This pulley drives the gearbox that bends a welding robot's wrist.

- Datum: the shoulder on the gearbox's input shaft. From there the shaft is Ø10 and 11.7 mm long.
- Key: 3 mm wide, 1.2 mm proud, from 3 to 9.7 mm, round ends.
- Belt: HTD 5M, 9 mm wide, its middle at 6.6 mm. The motor's pulley has 20 teeth and a flange on both sides; the ratio is 2:1. The two shafts are 375 mm apart.
- The belt's runs pass over the gearbox's fixing screws, whose heads end 0.35 mm behind the datum. It must clear them by 1 mm wherever it lies on the pulley.
- An M3 screw with a Ø17 washer holds the pulley from outside.
- Peak torque 1.5 N m, reversing at every move.
- Quantity: 1,000 a year.

The key is the tight spot. Its straight flank is 3.7 mm long and 1.2 high, and 1.5 N m at 5 mm radius puts 300 N on it: 68 MPa, back and forth at every move. I take 7075-T6, nearly twice as strong as the common 6061, so the keyway doesn't hammer loose.

Forty teeth give 62.5 mm. The pulley is turned from Ø70 bar, with a flange at its inner end. The grooves are 3.2 mm wide, and a 3 mm cutter mills them from the open end up to the flange.

The small pulley guides the belt on both sides, but the shafts are 375 mm apart, 11.8 times its pitch diameter of 31.8 mm. Beyond eight times, both pulleys need flanges, or the belt can creep off this one and onto the screw heads. The inner flange is Ø68 and 1 mm thick. It stands 2.7 mm over the teeth, 1 mm higher than the belt's back. The outer flange is the screw's washer, which goes on after the belt. I ask its designer for Ø68 in place of Ø17, still 1.5 mm thick; at Ø17 it leaves the belt unguided on that side.

The teeth begin 1 mm in front of the shoulder, where the inner flange ends. A belt that rubs on this flange still clears the screw heads by 1.35 mm. The flange itself turns inside the ring of heads, 4 mm away from them. The toothed width is 11.2 mm for the 9 mm belt. The outer face lies 0.5 mm past the shaft's end, so washer and screw press on the pulley. It is anodised against wear.

CAD program (CadQuery, mm):

```python
"""Large pulley. z = 0 is the plane of the motor's flange; the brief's datum, the shaft's shoulder, lies at z = 13, and z runs outward."""

import math
import cadquery as cq

KEYS = {8: (3, 1.2, 1.4), 10: (3, 1.2, 1.4), 12: (4, 1.5, 1.8), 14: (5, 2, 2.3), 19: (6, 2.5, 2.8), 22: (6, 2.5, 2.8)}  # DIN 6885: width, above the shaft, keyway


def polar(radius, angle):
    return radius * math.cos(math.radians(angle)), radius * math.sin(math.radians(angle))


def outline(workplane, circles):
    """Draws a band that runs anticlockwise round these circles."""
    normals = [math.atan2(b[1] - a[1], b[0] - a[0]) - math.acos((a[2] - b[2]) / math.dist(a[:2], b[:2])) for a, b in zip(circles, circles[1:] + circles[:1])]
    rim = lambda c, angle: (c[0] + c[2] * math.cos(angle), c[1] + c[2] * math.sin(angle))
    workplane = workplane.moveTo(*rim(circles[-1], normals[-1]))
    for k, circle in enumerate(circles):
        enter, leave = normals[k - 1], normals[k]
        turn = (leave - enter) % math.tau if circle[2] > 0 else -((enter - leave) % math.tau)
        workplane = workplane.lineTo(*rim(circle, enter)).threePointArc(rim(circle, enter + turn / 2), rim(circle, leave))
    return workplane.close()


def keyway(shaft, z0, z1):
    width, _, deep = KEYS[shaft]
    return cq.Workplane("XY", origin=(0, -width / 2, z0)).box(shaft / 2 + deep, width, z1 - z0, centered=False)


BELT_PITCH = 5
GROOVE_DEEP, GROOVE_R, GROOVE_FLANK, GROOVE_TIP = 2.2, 1.6, 7, 0.48  # ISO 13050 H5M: depth, floor radius, flank angle, tip radius


def pulley_d(teeth):
    return teeth * BELT_PITCH / math.pi - 1.14


def groove_circles(teeth, angle=0):
    """The groove at this angle from +x: the circles of one tip, of the floor and of the other tip."""
    rim = pulley_d(teeth) / 2 - 0.01
    floor = rim - GROOVE_DEEP + GROOVE_R
    beside = floor * math.sin(math.radians(GROOVE_FLANK)) - GROOVE_R - GROOVE_TIP
    tip = GROOVE_FLANK - math.degrees(math.asin(beside / (rim - GROOVE_TIP)))
    return [
        (*polar(rim - GROOVE_TIP, angle - tip), GROOVE_TIP),
        (*polar(floor, angle), -GROOVE_R),
        (*polar(rim - GROOVE_TIP, angle + tip), GROOVE_TIP),
    ]


TEETH = 40
PULLEY_FACE = (14, 25.2)  # from the motor's flange
PULLEY_BORE, FLANGE_D = 10, 68  # the inner flange keeps the belt off the screw heads; the outer one is the end screw's washer
CHAMFER = 0.3

# The turned blank
flange = (
    cq.Workplane("XY", origin=(0, 0, 13))
    .circle(FLANGE_D / 2)
    .extrude(PULLEY_FACE[0] - 13)
    .faces(">Z").edges().chamfer(CHAMFER)
)
blank = (
    cq.Workplane("XY", origin=(0, 0, 13))
    .circle(pulley_d(TEETH) / 2)
    .extrude(PULLEY_FACE[1] - 13)
    .union(flange)
    .faces(">Z").workplane(origin=(0, 0, PULLEY_FACE[1]))
    .hole(PULLEY_BORE)
    .faces("<Z or >Z").edges().chamfer(CHAMFER)
)

# The belt's grooves
rim = [circle for k in range(TEETH) for circle in groove_circles(TEETH, 360 * k / TEETH)]
ring = cq.Workplane("XY", origin=(0, 0, PULLEY_FACE[0])).circle(pulley_d(TEETH) / 2 + 2)
grooves = outline(ring, rim).extrude(PULLEY_FACE[1] - PULLEY_FACE[0] + 1)

result = blank.cut(grooves).cut(keyway(PULLEY_BORE, 0, PULLEY_FACE[1] + 1))
```
